A robot's elbow, which the shoulder has to lift, needs a housing to join its reducer, motor and forearm side; 200 are made a year. From the reducer's output face on the joint axis, the lower arm's face is at 26 mm, the reducer's 182 mm flange ends at 54 with twelve M6 on a 170 circle and its 156 mm case at 60, the gear's screw heads reach 86, and a 35 mm cable tube turns in a 47 × 7 lip seal. At 104 sit the elbow link, with a 221.9 mm spigot and nine M8 on a 205 circle, and, 60 off the axis, a motor with an 80 mm flange, 70 mm pilot, four M5 on a 90 circle and a 33 mm pinion. A bracket that the cables are tied to stands there too, on two M5, 18 apart and 46 off the axis on the side away from the motor. Two stop blocks, 20 wide, take 10 kN sideways at 132 mm radius in an overrun, and grease must stay in.

Weight at the elbow loads the shoulder, so this is A356, sand cast at this volume. Turning does most of the machining, as nearly every seat is round about the joint axis.

The housing is 228 mm across and starts at 28 mm, 2 mm clear of the lower arm. Its floor lies at 88, 2 mm above the gear's screw heads. The lip seal sits in that floor. A 222 mm rim, 3 mm high, centres the elbow link.

The stop force must not shear screws in aluminium. Each block sits in a pocket 5 mm deep with 0.07 mm of room a side, so the wall takes the 10 kN. The pin pushes about 20 mm further out than the wall, so two M8 screws, 10 mm from the block's edge, keep it from tipping: 10 × 20 / 10 / 2 = 10 kN on each. The stop force also makes 1,320 N m about the axis, or 1.4 kN on each of the nine M8 housing screws, which friction under their clamping has to carry.

A plugged M10 hole serves the grease.

The part in CadQuery (millimetres):

```python
"""Elbow drive housing."""

import math
import cadquery as cq

PITCH = {5: 0.8, 6: 1, 8: 1.25}
CLEARANCE = {8: 9}
WIDE_PLAY = 0.07  # off the large pilots and registers, and beside the stop blocks
LEAD_IN = 0.5
FACE_RING_DEPTH = 1.15
ZERO_PIN = (4, 6)  # each axis is at its zero when a two-pin gauge enters the holes on both sides of the joint
GREASE_PLUG = (10, 8)  # DIN 906 M10x1
DRILL_POINT = 140

SERVO_PILOT = 3
PILOT, SERVO_PCD, SERVO_M = 70, 90, 5

STOP_BLOCK = (36, 20, 30)  # along the axis, width, height
STOP_LEVER = 32  # from the link's face to the block
STOP_SUNK = 5
STOP_M = 8
STOP_SCREWS = (9, 27)  # from the block's near end
STOP_ANGLES = (158, -165)

CASE = 156
FLANGE = (182, 36, 54)  # diameter, from, to
CASE_BOLTS = (170, 6, range(15, 360, 30))  # circle, thread, angles
TUBE = 35
SEAL = (47, 7)  # outside, width
MODULE = 1.5
TEETH = (20, 60)
FLOOR = 88
SEAT = 104
OUTER = 228
REGISTER_DIAMETER = 222
MOUNT_BOLTS = (205, 8, [30 + 37.5 * k for k in range(9)], (17, 24))  # circle, thread, angles, counterbore's diameter and depth
OFFSET = MODULE * sum(TEETH) / 2

SUNK = 26  # a main reducer's output face lies this deep in its link
JOINT_GAP = 2
REGISTER = 3  # height of a housing's rim
GREASE_ANGLE = 52
TIE_FOOT = [(-46, -9), (-46, 9)]


def polar(r, angle):
    return r * math.cos(math.radians(angle)), r * math.sin(math.radians(angle))


def around(r, z, angle):
    """A plane on a cylinder about Z, looking outward."""
    return cq.Plane(origin=(*polar(r, angle), z), xDir=(0, 0, 1), normal=(*polar(1, angle), 0))


def broken(profile):
    """A profile's corners, with the chamfers that a third number asks for."""
    points = []
    for before, (r, z, *size), after in zip(profile[-1:] + profile[:-1], profile, profile[1:] + profile[:1]):
        if size:
            for p in (before, after):
                t = size[0] / math.dist(p[:2], (r, z))
                points.append((r + (p[0] - r) * t, z + (p[1] - z) * t))
        else:
            points.append((r, z))
    return points


def turned(profile):
    """Revolves a profile (r, z) about Z."""
    return cq.Workplane("XZ").polyline(broken(profile)).close().revolve(360, (0, 0, 0), (0, 1, 0))


def blind_holes(plane, points, d, depth, drill, drilled):
    """Cutters for blind holes: full diameter to depth, then the drill and its point."""
    point = drill / 2 / math.tan(math.radians(DRILL_POINT / 2))
    core = [(drill / 2, -depth), (drill / 2, -drilled)] if drilled > depth else []
    cutter = turned([(0, 0), (d / 2, 0), (d / 2, -depth), *core, (0, -drilled - point)]).val()
    return cq.Workplane(plane).pushPoints(points).eachpoint(lambda place: cutter.moved(place), True)


def tapped(plane, points, m, depth):
    return blind_holes(plane, points, m, depth, round(m - PITCH[m], 1), depth + 2 * PITCH[m])


r, top, low = OUTER / 2, SEAT + REGISTER, SUNK + JOINT_GAP
below = cq.Plane(origin=(0, 0, low), xDir=(1, 0, 0), normal=(0, 0, -1))
case_face = cq.Plane(origin=(0, 0, FLANGE[2]), xDir=(1, 0, 0), normal=(0, 0, -1))
seat_face = cq.Plane(origin=(0, 0, SEAT), xDir=(1, 0, 0), normal=(0, 0, 1))

part = turned([
    (r, low, 2),
    (r, top, 1),
    (REGISTER_DIAMETER / 2, top, LEAD_IN),
    (REGISTER_DIAMETER / 2, SEAT),
    (TUBE / 2 + 1, SEAT, LEAD_IN),
    (TUBE / 2 + 1, FLOOR + SEAL[1]),
    (SEAL[0] / 2, FLOOR + SEAL[1]),
    (SEAL[0] / 2, FLOOR, LEAD_IN),
    (CASE / 2, FLOOR),
    (CASE / 2, FLANGE[2], 1),
    (FLANGE[0] / 2 + 1, FLANGE[2]),
    (FLANGE[0] / 2 + 1, low, LEAD_IN),
])

# motor seat: the recess of its O-ring, its pilot's bore, and room for the pinion
pinion = MODULE * (TEETH[0] + 2)
steps = [(PILOT + 3.6, FACE_RING_DEPTH), (PILOT, SERVO_PILOT + 1), (math.ceil(pinion) + 2, SEAT - FLOOR + 1)]
walls, level = [], 0
for d, depth in steps:
    walls += [(d / 2 + LEAD_IN, -level), (d / 2, -level - LEAD_IN), (d / 2, -depth)]
    level = depth
part = part.cut(turned([(0, 0), *walls, (0, -level)]).translate((OFFSET, 0, SEAT)))

# stop block pockets
stop_r, stop_z = r - STOP_SUNK, SUNK + STOP_LEVER
pocket = (
    cq.Workplane("XY")
    .box(STOP_SUNK + 1, STOP_BLOCK[1] + 2 * WIDE_PLAY, STOP_BLOCK[0] + 12)
    .edges("|X")
    .fillet(6)
    .translate((stop_r + (STOP_SUNK + 1) / 2, 0, stop_z + STOP_BLOCK[0] / 2))
)
for angle in STOP_ANGLES:
    part = part.cut(pocket.rotate((0, 0, 0), (0, 0, 1), angle))

# mount
part = (
    part.copyWorkplane(cq.Workplane(below))
    .pushPoints([polar(MOUNT_BOLTS[0] / 2, a) for a in MOUNT_BOLTS[2]])
    .cboreHole(CLEARANCE[MOUNT_BOLTS[1]], *MOUNT_BOLTS[3], SEAT - low)
)

# motor
motor_points = [(OFFSET + x, y) for x, y in (polar(SERVO_PCD / 2, 45 + 90 * k) for k in range(4))]
part = part.cut(tapped(seat_face, motor_points, SERVO_M, SERVO_M + 5))

# case
case_points = [polar(CASE_BOLTS[0] / 2, a) for a in CASE_BOLTS[2]]
part = part.cut(tapped(case_face, case_points, CASE_BOLTS[1], 2 * CASE_BOLTS[1] + 2))

# tie
part = part.cut(tapped(seat_face, TIE_FOOT, 5, 11))

# grease
part = part.cut(
    blind_holes(around(r, FLOOR - 8, GREASE_ANGLE), [(0, 0)], GREASE_PLUG[0], GREASE_PLUG[0], GREASE_PLUG[0] - 1, (OUTER - CASE) / 2 + 1)
)

# zero
part = part.cut(blind_holes(around(r, low + 8, 90), [(0, 0)], ZERO_PIN[0], ZERO_PIN[1], ZERO_PIN[0] - 0.2, ZERO_PIN[1]))

# stop
for angle in STOP_ANGLES:
    part = part.cut(tapped(around(stop_r, stop_z, angle), [(x, 0) for x in STOP_SCREWS], STOP_M, STOP_M + 8))

result = part
```
